- Right half of a kiosk's outer skin: half the floor, the right wall and half the roof. x is from the middle, y from the door's face, z from the ground, in mm.
- It meets the left half at x 0. Outside faces: x 525, z 50 and z 1935, with 90 mm corners to match the door.
- Door edge at y 68, needing a 4 mm gap; rear wall's outer face at y 905.
- Posts touch it inside at y 165, 408.5 and 883.5.
- Castors: M6 on 70 × 56 patterns, centred at x 335, y 112 and 858. Their screws go through the floor into a 4 mm steel skid, welded in under the frame, which carries the load.
- Two 19 mm double-D cam locks at y 116, z 392 and 1662.
- Banknote nose 86 × 108 at y 280, z 880; coin nose 42 × 102 at y 280, z 620.
- Cooling air: at least 350 cm² within y 430 to 860, z 207 to 496.
- Hands touch the edges. Largest sheet 3,000 × 1,500. 200 a year.

The skin wraps round two corners, so I check the blank first. Two flats of 435 mm, a wall of 1,705 mm and two rolled bends of 140 mm make 2,855 mm. With a depth of 833 mm it fits the 3,000 mm sheet; a skin in one piece would not.

1.5 mm steel is enough, because the wall is welded to three posts and the skid takes the castors' load off the floor. The corners are rolled to 88.5 mm inside, which gives 90 mm outside.

All openings are laser-cut in the flat. Forty slots of 130 × 8 mm let in air through about 410 cm². The banknote and coin windows are 1 mm larger than their noses. The lock holes are 19.2 mm with flats 16.2 mm apart, so the locks can't turn.

The front edge and the wall's openings are broken by 0.3 mm, since hands meet them there. That is done with a flap wheel before coating.

CAD program (CadQuery, mm):

```python
"""Right shell. x and y are as in the brief; z is from the middle of the shell's height, 992.5 above the ground."""

import cadquery as cq

WIDTH = 1050
DEPTH = 920
FLOOR, ROOF, CORNER = 50, 1935, 90  # the door's face stands above the roof
SKIN = 1.5
EDGE_BREAK = 0.3  # on the skins' cut edges that a hand meets
DOOR_DEPTH, SEAM = 68, 4  # the gap that the door's edge needs to swing clear at its hinges, on the left half
REAR_RIM = 15
SIDE, MIDDLE = WIDTH / 2, (FLOOR + ROOF) / 2
CABINET_Y, REAR_Y = DOOR_DEPTH + SEAM, DEPTH - REAR_RIM
CLEAR = {3: 3.4, 4: 4.5, 5: 5.5, 6: 6.6, 8: 9}  # clearance holes by thread
CASTOR_X = 335
CASTOR_Y = (112, 858)
CASTOR_HOLES = (70, 56)
INTAKE, INTAKE_SLOT = (645, 345), (130, 8)  # air slots in the right wall
NOTE_AT = (280, 880)
NOTE_NOSE = (86, 108)
COIN_AT = (280, 620)
COIN_NOSE = (42, 102)
LOCK_Y = 116
TONGUE_Z = (390, 1660)
TONGUE = (20, 4)
LOCK_ABOVE = TONGUE[1] / 2


def grown(size, by):
    return size[0] + 2 * by, size[1] + 2 * by


def half_wrap(y0, y1):
    """Half of the cabinet's outline in sheet, with its seams in the middle of roof and floor."""
    top = (ROOF - FLOOR) / 2
    inside = CORNER - SKIN
    return (
        cq.Workplane("XZ", origin=(0, y0, 0))
        .moveTo(0, -top)
        .lineTo(SIDE - CORNER, -top)
        .tangentArcPoint((CORNER, CORNER))
        .lineTo(SIDE, top - CORNER)
        .tangentArcPoint((-CORNER, CORNER))
        .lineTo(0, top)
        .lineTo(0, top - SKIN)
        .lineTo(SIDE - CORNER, top - SKIN)
        .tangentArcPoint((inside, -inside))
        .lineTo(SIDE - SKIN, CORNER - top)
        .tangentArcPoint((-inside, -inside))
        .lineTo(0, SKIN - top)
        .close()
        .extrude(y0 - y1)
    )


shell = half_wrap(CABINET_Y, REAR_Y)

# both long edges of the front end, which lies at the door's seam
shell = shell.faces("<Y").edges().filter(lambda e: e.Length() > 2 * SKIN).chamfer(EDGE_BREAK)

for y in CASTOR_Y:
    shell = shell.cut(
        cq.Workplane("XY", origin=(CASTOR_X, y, FLOOR - MIDDLE))
        .rarray(*CASTOR_HOLES, 2, 2)
        .circle(CLEAR[6] / 2)
        .extrude(SKIN)
    )

wall = cq.Workplane("YZ", origin=(SIDE, 0, -MIDDLE))

# double-D holes of 19 mm cam locks
locks = [(LOCK_Y, z + LOCK_ABOVE) for z in TONGUE_Z]
shell = shell.cut(
    wall.pushPoints(locks)
    .circle(19.2 / 2)
    .extrude(-SKIN)
    .intersect(wall.pushPoints(locks).rect(16.2, 20.2).extrude(-SKIN))
)

shell = shell.cut(
    wall.center(*INTAKE)
    .rarray(INTAKE_SLOT[0] + 14, 2 * INTAKE_SLOT[1] - 2, 2, 20)
    .slot2D(*INTAKE_SLOT)
    .extrude(-SKIN)
)

for place, nose in ((NOTE_AT, NOTE_NOSE), (COIN_AT, COIN_NOSE)):
    shell = shell.cut(
        wall.pushPoints([place]).rect(*grown(nose, 0.5)).extrude(-SKIN).edges("|X").fillet(2)
    )

cut_outs = [edge for wire in shell.faces(">X").val().innerWires() for edge in wire.Edges()]
shell = shell.newObject(cut_outs).chamfer(EDGE_BREAK)

result = shell
```
